Slow, heavily loaded hinges on a tug and its dolly all turn on the same size of pin. Two of these line each hinge boss, one from either end.

- Pin: 34.95 mm, hardened and ground, with grease fed through it into the boss.
- Seat in the boss: 42 mm bore. The shortest boss is 54 mm long and 64 mm across.
- Space beside the boss: at least 4 mm at each end, of which 1 mm must stay as play. Side loads are met here too.
- Regular load: 42 kN on one bush during a 9° swing. Rarely, 76 kN.
- Rain and dirt; must be replaceable.
- 480 a year.

A pin that creeps through 9° under 42 kN never builds an oil film, so the bearing metal must tolerate rubbing on grease. Phosphor bronze against a hardened pin does. The bush bears over about 26 mm, which gives 46 MPa in regular use and 84 MPa in the rare case.

The body is 24 mm long. Two of them leave 6 mm free in the shortest boss, where the grease collects. A flange of 56 × 3 mm takes side loads and keeps the 1 mm of play.

For the press fit the outside is 42.05 mm, with a small taper to start it straight. Pressing closes the bore by 0.04 mm, so it is turned to 35.08 mm and needs no reaming afterwards. Bore and outside are cut in one chucking to run true; the piece is then parted off and faced. The flange lets a worn bush out only toward its own end, and the opposite bush bars the way for a drift. So the first is drawn with an internal puller, whose claws open behind it in the 6 mm gap; the second is then pressed out through the empty seat.

The model, in CadQuery:

```python
"""Bush."""

import cadquery as cq

PIN = 35
BOSS_BORE = 42
BUSH_FLANGE = 3


def turned(profile):
    """A round piece about z from its half section (radius, z)."""
    return cq.Workplane("XZ").polyline(profile).close().revolve(360, (0, 0), (0, 1))


pin = PIN
seat_d = BOSS_BORE
flange = 56

r, inner, rim = seat_d / 2 + 0.025, pin / 2 + 0.04, flange / 2  # pressing in closes the bore by 0.04

result = turned([(inner + 0.5, -24), (r - 0.8, -24), (r, -23), (r, 0), (rim, 0), (rim, BUSH_FLANGE - 1.5), (rim - 1.5, BUSH_FLANGE),
                 (inner + 0.5, BUSH_FLANGE), (inner, BUSH_FLANGE - 0.5), (inner, -23.5)])
```
